- Job: give a steel oil tank a threaded opening for a bought fitting.
- Fittings: G1/2 threads, 9 to 12 mm long, with sealing faces up to 30 mm across. The heaviest is a 0.75 kg filter that stands 120 mm high.
- Tank: two openings are in a 3 mm wall, with an 18 mm hole; two are in a 6 mm lid, with a 22 mm hole. The part sits on the outside, on the hole's axis.
- Room: the lowest opening's axis is 28 mm above the tank's underside, and the sheet's bend takes the first 6 mm of that.
- Mineral oil, without pressure; no leaks.
- 240 a year.

The tank's 3 mm wall would hold less than two turns of a G1/2 thread, so the thread needs its own metal. Mild steel welds to the tank without trouble.

The piece is a plain ring, cut from 32 mm round bar and tapped through. Both ends are turned flat and square to the thread, because a fitting seals on one of them, and a face left as sawn could let oil past. At 12 mm it takes the longest fitting thread whole, with more than six turns. The outside diameter of 32 covers a 30 mm sealing face, leaves 5.5 mm of wall round the thread, and stays within the 44 mm that the bend allows.

Both ends are alike, so it can't be welded on the wrong way round, and one piece serves all four openings.

The model, in OpenSCAD:

```openscad
// Tank boss.

$fn = 192;

TANK_BOSS = 12;
G_HALF = 20.96;  // G1/2
eps = 0.01;

// A plain ring that stands on z = 0.
module ring(inside, outside, high) {
    difference() {
        cylinder(d = outside, h = high);
        translate([0, 0, -eps])
            cylinder(d = inside, h = high + 2 * eps);
    }
}

module tank_boss() {
    ring(G_HALF, 32, TANK_BOSS);
}

tank_boss();
```
